A toy astronaut robot has a cluster of three bright metal-looking pipes on each side of its backpack. This is the left one.

Datum: floor below the wheel axis; y forward, z up, in mm. All pipes lie along y at x -24.7.
- Pipe axes at z 11.3, 19.6 and 27.9.
- The body's curved back lies at about y -25, -29 and -30 at those heights.
- Lowest: a screw with a 4.2 mm head must pass through from behind to reach the body.
- Middle: the body offers a spigot, 4.5 mm across at its tip, y -32.5.
- Top: a round pocket, 4.6 mm at its floor, y -27.5; a 2.2 x 6.5 screw comes from inside through a 1.2 mm wall.
- Nothing behind y -45.
- It must stay on under a 67 N pull and feel smooth to a child's fingers.
- 200,000 a year.

Three separate pipes would triple the handling, so webs 2.6 mm wide join them into one ABS moulding. ABS takes chrome well, which gives the metal look. All pipes point the same way, so the tool opens along them, and each widens from 7.5 mm near its mouth towards the body for draft.

Each pipe has its own job. The lowest is open, with a 4.7 mm bore that lets the 4.2 mm screw head through. The middle one is hollow from the front and slips over the spigot, which stops the cluster turning. The top one is solid round a pilot hole and ends in a 4.4 mm boss that enters the pocket, so a single hidden screw draws the cluster home. The screw alone wouldn't hold everything: 67 N on the lowest pipe alone would put 67 x 4.5 = 300 N mm on the web above it, which is 2.6 mm wide and 3.1 mm deep. That is 72 MPa, and ABS yields at about 40, so the pipe could break off. The three feet are therefore masked from the chrome and joined to the ABS body with solvent cement, and the screw holds the cluster still while it sets. The lowest foot's 28 mm² then carries 67 / 28 = 2.4 MPa, and a sound joint of this kind bears over 5.

The upper two are closed by a face sunk 0.8 mm, so from behind they still read as pipes. The feet follow the body's curve with a gap of 0.04 mm, which the cement fills. The mouths are chamfered 0.3 mm outside, and the lowest one inside too. The two halves of the tool meet in its bore. At a square edge in the mouth a child could feel flash, so they meet 0.8 mm inside, as deep as the closed faces.

CAD program (CadQuery, mm):

```python
"""Left exhaust."""

import math
import cadquery as cq

BOND = 0.04
PILOT_D = 1.75
PILOT_DEPTH = 5.8
BOSS_D = 4.6
BODY_ROWS = [(0, 25.2, 35.6, 4.5, 74, 1.9, 5.5, 2.7), (11, 25.1, 35, 4.2, 74, 1.9, 5.5, 2.7), (20, 24.8, 32.8, 3.1, 73, 1.9, 4.8, 2.5),
             (26, 24.5, 29.2, 2.2, 67, 1.9, 3.2, 2.2), (28.7, 24.4, 26, 1.8, 53.5, 2, 2.2, 2.1), (30.5, 24.4, 24.8, 1.6, 50.6, 2, 2, 2),
             (33, 24.4, 24.4, 1.6, 50.4, 2, 2, 2), (36, 24.4, 24.4, 1.6, 50.4, 2, 2, 2)]
AXLE_Z = 26
PIPE_X, PIPES, PIPE_D, PIPE_TIP_D, PIPE_BORE = 24.7, [(11.3, -33.3), (19.6, -34.9), (27.9, -36.4)], 7.5, 6.5, 4.7  # z, y of the mouth
PIPE_SEAT_Y = -27.5


def lean(length, degrees):
    return abs(length) * math.tan(math.radians(degrees))


def rod(a, b, d, end_d=None):
    """A cylinder, or a cone, from a to b."""
    a = cq.Vector(a)
    way = cq.Vector(b) - a
    if end_d is None:
        return cq.Solid.makeCylinder(d / 2, way.Length, a, way)
    return cq.Solid.makeCone(d / 2, end_d / 2, way.Length, a, way)


def post(x, z, tip_y, root_y, d, draft=0.6):
    """A drafted boss or cored hole along y, d across at its narrow end."""
    return rod((x, tip_y, z), (x, root_y, z), d, d + 2 * lean(root_y - tip_y, draft))


def tapping_hole(mouth, way, depth):
    """The drafted pilot hole of a thread-forming screw, with its lead-in."""
    at = lambda t: cq.Vector(mouth) + cq.Vector(way) * t
    d = PILOT_D + 0.04
    return rod(at(0), at(depth), d, d - 2 * lean(depth, 0.6)).fuse(rod(at(0), at(0.3), d + 0.6, d - 0.1))


def rib(x0, x1, z0, z1, tip_y, root_y, draft=0.6):
    """A rib or pocket along y that has these sizes at its tip and grows toward its root."""
    g = lean(root_y - tip_y, draft)
    return (
        cq.Workplane("XZ", origin=((x0 + x1) / 2, tip_y, (z0 + z1) / 2))
        .rect(x1 - x0, z1 - z0)
        .workplane(offset=tip_y - root_y)
        .rect(x1 - x0 + 2 * g, z1 - z0 + 2 * g)
        .loft(ruled=True)
    )


def blend(rows, t):
    """The row at t of the fair curve that the rows control."""
    k = min(max(int(t), 0), len(rows) - 2)
    f = t - k
    rows = [[2 * a - b for a, b in zip(rows[0], rows[1])], *rows, [2 * a - b for a, b in zip(rows[-1], rows[-2])]]
    weights = ((1 - f) ** 3, 3 * f ** 3 - 6 * f * f + 4, -3 * f ** 3 + 3 * f * f + 3 * f + 1, f ** 3)
    return [sum(w * v for w, v in zip(weights, column)) / 6 for column in zip(*rows[k:k + 4])]


def full_circle(angle, n):
    """A point of the unit superellipse: n = 2 is round, 6 nearly square."""
    c, s = math.cos(angle), math.sin(angle)
    r = (abs(c) ** n + abs(s) ** n) ** (-1 / n)
    return r * c, r * s


def closed_curve(points):
    return cq.Wire.assembleEdges([cq.Edge.makeSpline(points, periodic=True, parameters=list(range(len(points) + 1)))])


def skin(point, stations, start, count=40):
    """The loft through the sections point(t, angle)."""
    angles = [math.radians(start) + k * math.tau / count for k in range(count)]
    return cq.Solid.makeLoft([closed_curve([point(t, a) for a in angles]) for t in stations])


def body_point(t, angle):
    rows = [(-r[0], *r[1:]) for r in BODY_ROWS[:0:-1]] + BODY_ROWS
    x, front, back, bottom, top, chest, shoulder, rump = blend(rows, t)
    ahead, above = math.cos(angle) > 0, math.sin(angle) > 0
    u, v = full_circle(angle, (chest if above else 2.1) if ahead else (shoulder if above else rump))
    return cq.Vector(-x, u * (front if ahead else back), AXLE_Z + v * (top - AXLE_Z if above else AXLE_Z - bottom))


def belly():
    return skin(body_point, [0.3 + 13.4 * k / 32 for k in range(33)], 100, 36)


def exhaust():
    """Three mock pipes; the lowest is open, and leads to a body screw. The middle one sits on a spigot, and the top one is screwed on."""
    top_z, top_y = PIPES[-1]
    part = cq.Workplane()
    for k, (z, y) in enumerate(PIPES):
        outside = [(PIPE_TIP_D / 2 - 0.3, 0), (PIPE_TIP_D / 2, 0.3), (PIPE_TIP_D / 2, 1.4), (PIPE_D / 2 - 0.25, 1.4), (PIPE_D / 2 - 0.25, 2.2),
                   (PIPE_D / 2, 2.6), (PIPE_D / 2 + 0.3, 20), (PIPE_BORE / 2 + 0.15, 20)]
        # the open bore is chamfered, and the tool's halves meet 0.8 inside it
        bore = [(PIPE_BORE / 2, 0.8), (PIPE_BORE / 2 + 0.02, 0.3), (PIPE_BORE / 2 + 0.32, 0)] if k == 0 else [(PIPE_BORE / 2 - 0.06, 2.2), (0, 2.2), (0, 0.8), (PIPE_BORE / 2 - 0.3, 0.8), (PIPE_BORE / 2, 0)]
        pipe = (
            cq.Workplane(cq.Plane(origin=(PIPE_X, y, z), xDir=(-0.8, 0, 0.6), normal=(-0.6, 0, -0.8)))
            .polyline(outside + bore)
            .close()
            .revolve(360, (0, 0, 0), (0, 1, 0))
        )
        part = part.union(pipe)
    for (z0, y0), (z1, _) in zip(PIPES, PIPES[1:]):
        part = part.union(rib(PIPE_X - 1.3, PIPE_X + 1.3, z0 + 3, z1 - 3, y0 + 2.4, -15))
    return (
        part.union(rod((PIPE_X, top_y + 2, top_z), (PIPE_X, -20, top_z), PIPE_BORE + 1))
        .cut(belly().translate(cq.Vector(0, -BOND, 0)))  # the feet: masked from the chrome, and cemented to the body
        .union(post(PIPE_X, top_z, PIPE_SEAT_Y, top_y + 2.5, BOSS_D - 0.2))
        .cut(tapping_hole((PIPE_X, PIPE_SEAT_Y, top_z), (0, -1, 0), PILOT_DEPTH + 0.4))
    )


result = exhaust().mirror("YZ")
```
